Design the folding blade for a two-bladed drone propeller, 635 mm across with 254 mm of pitch, that turns anticlockwise seen from above and lifts up to 77 N at 4,300 rpm. The blade swings on an upright hinge 26 mm from the shaft's axis, through a bonded bronze bush 11 mm outside and 6.5 mm high, between a 1 mm thrust washer and a 0.8 mm wave spring, both 16 mm across, in a gap of 8.3 mm; a hub post 22 mm across stands on the shaft's axis, and the blade must swing past it by more than 120° each way. It works outdoors in rain and sun, and 32,000 are needed a year.

Pull rules the root. A blade of about 40 g with its centre of mass 145 mm out, at 450 rad/s, pulls with 0.04 × 0.145 × 450² = 1.2 kN. Under the bush that is 1,200 / (11 × 6.5) = 17 MPa, and in the neck, 19 mm wide and about 3 mm thick on average, 21 MPa. Glass-filled nylon takes this, and gating the mould at the eye lays the fibres along the pull. Lift bends the neck as well, though the pull straightens the blade; that needs a spin test.

The eye is 26 mm across, so it passes the hub post with 2 mm to spare. Bosses bring it to 6.5 mm, the bush's height.

The blade leaves the eye flat and reaches full pitch at 130 mm radius, where the chord is widest at 56 mm. From there it tapers to 8 mm at the tip, and from about 4 mm thick to 1.2 mm. Sections have 6 % camber. The edges are 0.9 mm thick, so that the mould fills.

The model, in CadQuery:

```python
"""Blade ccw. The origin is in the middle of its eye, on the hinge's axis; x points to the tip and z up. Radii count from the shaft's axis."""

import math
import cadquery as cq

PROP_D = 635
PROP_PITCH = 254
BLADE_PIVOT = 26
BLADE_EYE = 26
BLADE_WEB = 4.4
BLADE_T = 6.5
BLADE_BUSH = (11, 8.1)
BLADE_WASHER = (16, 8.4)
BLADE = ((32, 17, 4.2, 0), (46, 19, 4.2, 0), (66, 32, 4.2, 0.45), (96, 50, 4.1, 0.95), (130, 56, 3.8, 1), (200, 47, 3, 1), (265, 33, 2.2, 1), (300, 21, 1.6, 1), (PROP_D / 2, 8, 1.2, 1))  # radius, chord, thickness, share of the pitch
BLADE_CAMBER, BLADE_EDGE, BLADE_FOIL = 0.06, 0.9, ((0, 0), (0.25, 0.5), (0.5, 0.88), (0.7, 1), (0.88, 0.78), (1, 0))  # share of the chord; thickness of the edges; from the trailing edge, shares of the chord and of camber and thickness


def teardrop(a, da, b, db):
    """The outline that a belt encloses round two circles, at a and b on the x axis."""
    lean = math.acos((da - db) / 2 / (b - a))
    c, s = math.cos(lean) / 2, math.sin(lean) / 2
    return (
        cq.Workplane("XY")
        .moveTo(a + da * c, da * s)
        .threePointArc((a - da / 2, 0), (a + da * c, -da * s))
        .lineTo(b + db * c, -db * s)
        .threePointArc((b + db / 2, 0), (b + db * c, db * s))
        .close()
    )


def spread(first, last, count):
    return [first + (last - first) * k / (count - 1) for k in range(count)]


def flowing(rows, section, count=12):
    """A smooth loft. Its sections follow curves through the rows that never overshoot them."""
    steps = [max(abs(v - u) for u, v in zip(a, b)) for a, b in zip(rows, rows[1:])]
    rates = [[(v - u) / h for u, v in zip(a, b)] for a, b, h in zip(rows, rows[1:], steps)]
    slopes = [rates[0], *([2 * p * q / (p + q) if p * q > 0 else 0 for p, q in zip(a, b)] for a, b in zip(rates, rates[1:])), rates[-1]]
    wires = []
    for s in spread(0, sum(steps), count):
        k = 0
        while k < len(steps) - 1 and s > steps[k]:
            s, k = s - steps[k], k + 1
        t, h = s / steps[k], steps[k]
        row = [(1 + 2 * t) * (1 - t) ** 2 * a + t * (1 - t) ** 2 * h * p + t * t * (3 - 2 * t) * b + t * t * (t - 1) * h * q for a, b, p, q in zip(rows[k], rows[k + 1], slopes[k], slopes[k + 1])]
        wires.append(section(*row).val())
    return cq.Workplane(obj=cq.Solid.makeLoft(wires))


def blade_line(radius, chord, share, hand):
    """The cambered middle line of a section, from its trailing to its leading edge, as (y, z)."""
    slope = share * PROP_PITCH / (2 * math.pi * radius)
    wide = chord / math.hypot(1, slope)
    return [((u - 0.58) * wide * hand, (u - 0.5) * wide * slope + f * share * BLADE_CAMBER * chord) for u, f in BLADE_FOIL]


hand = 1


def section(radius, chord, thick, share):
    middle = blade_line(radius, chord, share, hand)
    top, under = ([(y, z + k * (BLADE_EDGE + f * (thick - BLADE_EDGE)) / 2) for (y, z), (_, f) in zip(middle, BLADE_FOIL)] for k in (1, -1))
    return (
        cq.Workplane("YZ", origin=(radius - BLADE_PIVOT, 0, 0))
        .spline(top)
        .lineTo(*under[-1])
        .spline(under[-2::-1], includeCurrent=True)
        .close()
    )


web = teardrop(0, BLADE_EYE, 11, BLADE[1][1]).extrude(BLADE_WEB / 2, both=True, taper=3)
boss = cq.Workplane("XY").circle((BLADE_WASHER[0] + 0.4) / 2).extrude(BLADE_T / 2, both=True, taper=3)
bore = cq.Workplane("XY").circle((BLADE_BUSH[0] + 0.1) / 2).extrude(BLADE_T, both=True)

result = flowing(BLADE, section, 24).union(web).union(boss).cut(bore)
```
